This cover closes a grease-filled gearbox on a walker's right wheel and carries one end of two shafts. Positions are (rearward, up) in mm from the axle, on the joint face.

The case's face runs from −34 to 72 rearward and from −34 to 58 up. It has M4 threads at (−12, 47), (20, 47), (66, 50), (64, −26) and (−25, −25). Dowels of 4 mm stand 6 mm proud at (4, 47) and (67, 5). The joint is sealed with liquid gasket.

The axle's bearing is 28 × 7 and carries up to 950 N. The countershaft's, at (37.3, −3.8), is 22 × 7 and carries up to 700 N. Both are pressed on their shafts, slide into H7 seats and start at the joint face. Behind each goes a 0.3 mm shim, and 0.1 mm of end float must remain.

The patient's foot passes on the far side, so stay within 12 mm of the joint and leave nothing sticking out. Quantity: 5 a year.

The bearings settle the thickness. Each seat is 7.4 mm deep: 7 for the bearing, 0.3 for the shim and 0.1 for end float. A further 0.6 mm of relief keeps the inner ring free. A 10 mm plate then leaves a closed floor of 2 mm, or 1.5 mm under the seven shallow grooves on the outside. Pressure is no concern: 950 N on 28 × 7 mm is 4.8 MPa.

It is milled from 6061-T6 plate in two set-ups, with seats and dowel holes cut in the same one. The dowel holes are reamed H7 and held within 0.02 mm, because they alone set the alignment of both shafts. The screw holes have 0.5 mm of clearance, but countersunk heads centre themselves and pull sideways where cone and thread are out of line. The dowels take that pull.

The five screws are countersunk, so the side toward the patient's foot stays flat. A 1.5 mm deep notch at the lower edge of the joint takes a screwdriver to part it for service.

The model, in OpenSCAD:

```openscad
// Right gear cover. Rearward is -y and up is z, from the axle; the joint face is at x = -30 and the outside at x = -40.

$fn = 96;
eps = 0.01;

CLEAR_M4 = 4.5;  // clearance hole
LEAD_IN = 0.4;
CASE_U = 40;
COVER_T = 10;
CASE_FRONT = -34;
CASE_REAR = 72;
CASE_BOTTOM = -34;
CASE_TOP = 58;
COVER_SCREWS = [[-12, 47], [20, 47], [66, 50], [64, -26], [-25, -25]];
COVER_DOWELS = [[4, 47], [67, 5]];
COVER_RIBS = [-14 : 8 : 34];
RIB_ENDS = [-22, 56];
PRY_NOTCH = [14, 26];
MOTOR_H = 24;
SPUR_MODULE = 1.25;
PINION_TEETH = 17;
GEAR_TEETH = 43;
WORM_CENTRES = 27.8;
BEARING_608 = [8, 22, 7];  // bore, outside, width
BEARING_6902 = [15, 28, 7];
SHIM = 0.3;
END_FLOAT = 0.1;  // each shim is picked to leave this float
SPUR_CENTRES = SPUR_MODULE * (PINION_TEETH + GEAR_TEETH) / 2;
COUNTER_H = MOTOR_H - WORM_CENTRES;
COUNTER_V = sqrt(pow(SPUR_CENTRES, 2) - pow(COUNTER_H, 2));
SPLIT_U = COVER_T - CASE_U;

// The cover is drawn flat: x is v (along the case), y is h (up) and z is u (across).

// A hole from z = 0 upwards; mouth is the diameter of a 90 degree countersink or lead-in.
module hole(d, depth, mouth = 0) {
    translate([0, 0, -eps])
        cylinder(d = d, h = depth + eps);
    if (mouth > 0)
        translate([0, 0, -eps])
            cylinder(r1 = mouth / 2 + eps, r2 = d / 2, h = (mouth - d) / 2 + eps);
}

// Places a hole in the joint face, going into the cover.
module from_joint(point) {
    translate([point[0], point[1], SPLIT_U])
        mirror([0, 0, 1])
            children();
}

module slot(ends, h, width) {
    hull()
        for (v = ends)
            translate([v, h])
                circle(d = width);
}

module case_outline() {
    offset(r = 2)
        offset(delta = -2)
            translate([CASE_FRONT, CASE_BOTTOM])
                square([CASE_REAR - CASE_FRONT, CASE_TOP - CASE_BOTTOM]);
}

module bearing_seat(size, play = 0) {
    outside = size[1];
    depth = size[2] + SHIM + play;
    hole(outside, depth, outside + 2 * LEAD_IN);
    hole(outside - 4, depth + 0.6);  // clear of the inner ring
}

module left_gear_cover() {
    difference() {
        translate([0, 0, -CASE_U])
            linear_extrude(COVER_T)
                case_outline();

        from_joint([0, 0])
            bearing_seat(BEARING_6902, END_FLOAT);
        from_joint([COUNTER_V, COUNTER_H])
            bearing_seat(BEARING_608, END_FLOAT);

        translate([0, 0, SPLIT_U - 1.5])
            linear_extrude(1.5 + eps)
                slot(PRY_NOTCH, CASE_BOTTOM, 4);

        for (p = COVER_SCREWS)
            translate([p[0], p[1], -CASE_U])
                hole(CLEAR_M4, COVER_T + eps, 9);
        for (p = COVER_DOWELS)
            from_joint(p)
                hole(4, 7);

        translate([0, 0, -CASE_U - eps])
            linear_extrude(0.5 + eps)
                for (h = COVER_RIBS)
                    slot(RIB_ENDS, h, 4);
    }
}

module right_gear_cover() {
    mirror([0, 1, 0])
        rotate([90, 0, 90])
            left_gear_cover();
}

right_gear_cover();
```
